- Holds a video camera and its focus servo inside a glass sphere of 193 mm inner radius. 5 a year, in dry air.
- Datum: sphere centre; z toward the window side, y up. The deck's face lies at z = 28, with M4 holes at x = -50 and 82, y = -54 and -4.
- The lens axis passes through the centre and points 25° down.
- Camera: body 80 wide, 60 high, 40 long, 0.46 kg; its back is 60 mm out along the lens. An M6 screw enters its underside at mid-length.
- Servo: shaft parallel to the lens, 60 mm beside it toward +x. Its ears rest 104 mm out. Case 40.4 x 20 mm, long side upright; tapping screws of 2.9 mm lie 34.85 above and 14.65 below the shaft, 5 mm either side. Its lead, three cores of 2 mm, leaves the case's +x side 20 mm below the ears, level with the shaft.
- Gear teeth between servo and lens push with up to 50 N and need an unchanging 60 mm centre distance.

The deck is square to the sphere, while camera and servo are tilted by 25° and must keep 60 mm between their axes. One piece holds that distance better than bolted brackets. At five a year I print it in PA12 powder, which needs no tool and no supports under the slopes.

A 148 x 66 mm foot takes the four deck screws. Two ribs carry a sloping back, and from it a shelf runs under the camera with a hole for its screw. These walls are 5 mm.

Beside the camera a tower rises to the servo's ears. It is open round the case, with 0.3 mm of play a side, and leaves two pillars, 30 mm wide and about 11.5 mm thick, where the ear screws go. The teeth push with 50 N some 60 mm above the back: 3 N m, or about 2 MPa in the pillars, so the gears keep their mesh. The screw holes are 2.2 mm, for the tapping screws to cut their own thread.

A rim 5 mm high joins the pillars just under the ears, and its 0.3 mm of play wouldn't let the lead's 2 mm cores past. So the rim's +x side has a notch 10 mm wide, level with the shaft and cut right through to the opening below. The three cores, 6 mm side by side, slip down through it as the servo goes in. The 2 MPa is reckoned for the pillars alone, without the rim's help.

CAD program (build123d, mm):

```python
"""Camera mount. Origin at the sphere's centre, z toward the window side, y up: a foot on the deck, two ribs, a sloping back with a shelf for the camera, and a tower for the servo."""

from build123d import *

CLEAR = {3: 3.4, 4: 4.5, 5: 5.5, 6: 6.6, 8: 9}
RING_Z = 28
LENS_TILT = 25  # degrees: the camera looks down, square through the glass
CAMERA_W, CAMERA_H, CAMERA_L, CAMERA_BACK = 80, 60, 40, 60
MODULE = 1
RING_TEETH = 80
PINION_TEETH = 40
SERVO_X, SERVO_Z = MODULE * (RING_TEETH + PINION_TEETH) / 2, 104
SERVO_L = 40.4
SERVO_W = 20
SERVO_AXIS = 10.1
SERVO_HOLES = [(x, y) for x in (-34.85, 14.65) for y in (-5, 5)]
LEAD_NOTCH = 10  # lets the servo's lead, three cores of 2, past the rim under the ears
MOUNT_T = 5
MOUNT_X = (-58, 90)
MOUNT_Y = (-62, 4)
MOUNT_SCREWS = [(x, y) for x in (MOUNT_X[0] + 8, MOUNT_X[1] - 8) for y in (MOUNT_Y[0] + 8, MOUNT_Y[1] - 8)]
DOWN = (Align.CENTER, Align.CENTER, Align.MAX)
Y = Vector(0, 1, 0)
Z = Vector(0, 0, 1)


def at(origin, z=Z, x=None):
    return Location(Plane(origin=origin, z_dir=z, x_dir=x))


LENS = Rot(X=LENS_TILT)
SERVO = Pos(SERVO_X, 0, SERVO_Z) * Rot(Z=-90)
TRIPOD = at((0, -CAMERA_H / 2 - MOUNT_T, CAMERA_BACK + CAMERA_L / 2), -Y)

left, right, low, high = -CAMERA_W / 2, SERVO_X + 15, -CAMERA_H / 2 - MOUNT_T, 42
corner = (Align.MIN, Align.MIN, Align.MAX)
with BuildPart() as mount:
    with Locations(LENS):
        with Locations((left, low, CAMERA_BACK)):
            Box(right - left, high - low, MOUNT_T, align=corner)
            Box(CAMERA_W, MOUNT_T, CAMERA_L - 8, align=Align.MIN)
    with Locations(LENS * Pos(SERVO_X - 15, -22, SERVO_Z)):
        Box(30, high + 22, SERVO_Z - CAMERA_BACK, align=corner)
    with Locations(LENS * SERVO * Pos(SERVO_AXIS - SERVO_L / 2, 0, 0)):
        Box(SERVO_L + 0.6, SERVO_W + 0.6, 2 * (SERVO_Z - CAMERA_BACK), mode=Mode.SUBTRACT)
        with Locations((0, 0, -MOUNT_T)):
            Box(SERVO_L + 0.6, 30, SERVO_Z - CAMERA_BACK - MOUNT_T, align=DOWN, mode=Mode.SUBTRACT)
    with Locations(LENS * SERVO * Pos(0, SERVO_W / 2, 0)):
        Box(LEAD_NOTCH, SERVO_W, 3 * MOUNT_T, mode=Mode.SUBTRACT)  # through the rim's +x side only
    with Locations(*[LENS * SERVO * Pos(*p) for p in SERVO_HOLES]):
        Hole(2.2 / 2, 10)
    with Locations(LENS * TRIPOD):
        Hole(CLEAR[6] / 2, MOUNT_T)
    slope = [tuple((LENS * Pos(0, y, CAMERA_BACK - 1)).position)[1:] for y in (low + 2, high - 12)]
    with BuildSketch(Plane.YZ.offset(left + 4), Plane.YZ.offset(right - 4 - MOUNT_T)):
        Polygon(*slope[::-1], (slope[0][0], RING_Z), (slope[1][0], RING_Z), align=None)
    extrude(amount=MOUNT_T)
    with BuildSketch(Plane.XY.offset(RING_Z)):
        with Locations((sum(MOUNT_X) / 2, sum(MOUNT_Y) / 2)):
            RectangleRounded(MOUNT_X[1] - MOUNT_X[0], MOUNT_Y[1] - MOUNT_Y[0], 6)
        with Locations(*MOUNT_SCREWS):
            Circle(CLEAR[4] / 2, mode=Mode.SUBTRACT)
    extrude(amount=MOUNT_T)

result = mount.part
```
